We raise and lower a drone's leg with a small geared motor, and need the screw between motor and nut. Measure from the motor's front face, outward.

- Motor: 200 rpm. Its 3 mm shaft with a flat reaches 10 mm out. A case wall fills the first 2.5 mm.
- Two plastic flanged bushes, 8 mm bore, support the screw from 8.5 to 22.5 mm. Their flanges face each other at 13.95 and 17.05 mm.
- The nut is brass, 9 mm long. Its centre travels from 30 to 52 mm, in 15 s at most.
- A 3.1 mm hole in the end wall, from 60.5 to 63 mm, steadies the far end.

A hard landing pushes the nut towards the motor with 313 N. The leg must hold then with the power off, and the motor must feel none of it. The bushes should see no more than 8 N/mm2. Dusty surroundings. 40 a year.

Holding without power calls for a fine thread. M4 x 0.7 climbs at 3.6 degrees, well below the friction angle of steel on brass, so the nut can't drive the screw. The 22 mm of travel takes 31 turns, or 9.4 s. At 313 N the thread's core sees about 40 N/mm2.

A collar 12 mm across and 3 mm wide runs between the flanges with 0.05 mm on each side. It passes the landing load to the bush at about 6 N/mm2, once the screw has moved by up to 0.1 mm, from flange to flange; the motor's shaft needs at least as much end play to stay unloaded, which is to be checked. The journals on both sides are 7.95 mm.

The inner journal is also the coupling: a 3 mm bore, 7 mm deep, takes the shaft, and a grub screw from the side bears on its flat. The far end steps down to 2.8 mm for its hole. All of this lies on one axis, so it is turned from 42CrMo4 bar, then cross-drilled and blackened.

CAD program (OpenSCAD, mm):

```openscad
// Lead screw. M4, self-locking, with a thrust collar between two journals. Origin at the hub's end that takes the motor's shaft, 4 mm out from the motor's front face, with z outward. The places below count from the drone's middle, where that face lies at 73.

$fn = 96;
eps = 0.01;

LEAD_IN = 0.5;
THRUST_BUSH = [8, 10, 5.5, 15, 0.8];
BUSH_PLAY = 0.05;
SCREW_D = 4;
HUB_X = 77;
SCREW_TIP_X = 133.5;
SCREW_TIP_D = 2.8;
// the screw's collar, between two flanged bushes: a landing at 2 g presses it with 6 N/mm2
THRUST_X = 87;
THRUST_D = 12;
THRUST_W = 3;
HUB_D = THRUST_BUSH[0] - BUSH_PLAY;
JOURNAL_END = THRUST_X + THRUST_W + THRUST_BUSH[2];
GEAR_SHAFT = 3;
DRIVE_GRUB_X = 80;
DRIVE_BORE_DEPTH = 7;
CASE_END = 136;

collar = THRUST_X - HUB_X;
shoulder = JOURNAL_END - HUB_X;
tip = SCREW_TIP_X - 1 - HUB_X;
length = CASE_END - HUB_X;

module screw() {
    difference() {
        rotate_extrude()
            polygon([
                [0, 0],
                [HUB_D / 2, 0],
                [HUB_D / 2, collar],
                [THRUST_D / 2, collar],
                [THRUST_D / 2, collar + THRUST_W],
                [HUB_D / 2, collar + THRUST_W],
                [HUB_D / 2, shoulder - LEAD_IN],
                [HUB_D / 2 - LEAD_IN, shoulder],
                [SCREW_D / 2, shoulder],
                [SCREW_D / 2, tip - 0.6],
                [SCREW_TIP_D / 2, tip],
                [SCREW_TIP_D / 2, length],
                [0, length]
            ]);
        translate([0, 0, -eps])
            cylinder(h = DRIVE_BORE_DEPTH + eps, d = GEAR_SHAFT);
        translate([0, 0, DRIVE_GRUB_X - HUB_X])
            rotate([-90, 0, 0])
                cylinder(h = HUB_D, r = 1.25);
    }
}

screw();
```
